Two wheels on each side of a site robot share a rocker, which swings ±4° on a fixed pin. This is the rocker's bearing body. Sizes are from the pin's axis and the leg's centre plane.
- Pin: 20 in diameter, fixed between leg plates whose inner faces lie at ±66.
- Bearings, already chosen: two dry flanged bushes, outside 23, 16.5 long overall, flange 30 × 1.5. Their flanges run against the leg plates.
- Two side cheeks, 5 thick, with inner faces at ±52. Each has a centring hole of 28.2 and three M5 screws on a 42 circle.
- A steering seat on the same rocker begins 30 behind the axis.
- Load: 1.2 kN, upward from the wheels.
- Dust and splashes; no greasing.
- Number: 40 a year.

The two bushes must line up over a long span, so the hub is turned from 6061 bar with one straight 23 mm bore, reamed in a single pass.

The body is 52 in diameter and 104 long; its end faces set the cheeks' spacing. That leaves 4 mm to the steering seat and room for three M5 threads, 13 deep, at each end.

At both ends a 28 mm spigot passes through the cheek and centres it. It runs on to ±64.3, so the bush sits as far out as the leg allows. With the 1.5 mm flange, 0.2 mm of play remains on each side. The spigot's wall is 2.5 mm.

Each bush carries 600 N on 20 × 16.5 mm, or 1.8 MPa, light for a dry bush.

The model, in build123d:

```python
"""Rocker hub."""

import math
from build123d import *

PX = (1, 0, 0)
PY = (0, 1, 0)
BOTH = (-1, 1)
PITCH = {3: 0.5, 4: 0.7, 5: 0.8, 6: 1, 8: 1.25, 10: 1.5, 12: 1.75}
TAP_DRILL = {3: 2.5, 4: 3.3, 5: 4.2, 6: 5, 8: 6.8, 10: 8.5}
LEAD_IN = 0.5
LEG_W = 140
LEG_T = 4
LEG_IN = LEG_W / 2 - LEG_T
CHEEK_IN = 52
ROCKER_HUB_D = 52
ROCKER_SPIGOT = 28
ROCKER_PCD = 42
BUSH_OD = 23
BUSH_FLANGE = 1.5
ROCKER_HUB_END = LEG_IN - BUSH_FLANGE - 0.2


def facing(at, way, x=None):
    """A place whose z axis points the given way."""
    return Plane(at, x_dir=x or (PY if way[0] else PX), z_dir=way).location


def polar(diameter, angles):
    return [(diameter / 2 * math.cos(math.radians(a)), diameter / 2 * math.sin(math.radians(a))) for a in angles]


def pegs(d, points, way, length, mode=Mode.ADD):
    with Locations(*[facing(p, way) for p in points]):
        Cylinder(d / 2, length, align=(Align.CENTER, Align.CENTER, Align.MIN), mode=mode)


def holes(d, points, way, depth):
    pegs(d, points, way, depth, Mode.SUBTRACT)


def blind_taps(m, points, way, depth):
    """Threads at the major diameter, drilled three pitches deeper."""
    holes(m, points, way, depth)
    holes(TAP_DRILL[m], points, way, depth + 3 * PITCH[m])


def rounded(points, radius=0):
    """A polygon with rounded corners."""
    with BuildSketch() as outline:
        area = sum(a[0] * b[1] - b[0] * a[1] for a, b in zip(points, [*points[1:], points[0]]))
        Polygon(*(points if area > 0 else points[::-1]), align=None)
        if radius:
            fillet(outline.vertices(), radius)
    return outline.sketch


def turned(outline, axis=Axis.Z):
    """Revolves an outline of (radius, position along the axis) points."""
    flat = rounded(outline if axis == Axis.Z else [(z, r) for r, z in outline])
    revolve(Plane.XZ * flat, axis)


ROCKER_SCREWS = polar(ROCKER_PCD, (90, 210, 330))

r, spigot, end, seat = ROCKER_HUB_D / 2, ROCKER_SPIGOT / 2, ROCKER_HUB_END, BUSH_OD / 2
half = [(seat, end - LEAD_IN), (seat + LEAD_IN, end), (spigot - LEAD_IN, end), (spigot, end - LEAD_IN), (spigot, CHEEK_IN), (r - LEAD_IN, CHEEK_IN),
        (r, CHEEK_IN - LEAD_IN)]
with BuildPart() as hub:
    turned(half + [(a, -b) for a, b in half[::-1]])
    for s in BOTH:
        blind_taps(5, [(x, y, s * CHEEK_IN) for x, y in ROCKER_SCREWS], (0, 0, -s), 13)

result = hub.part
```
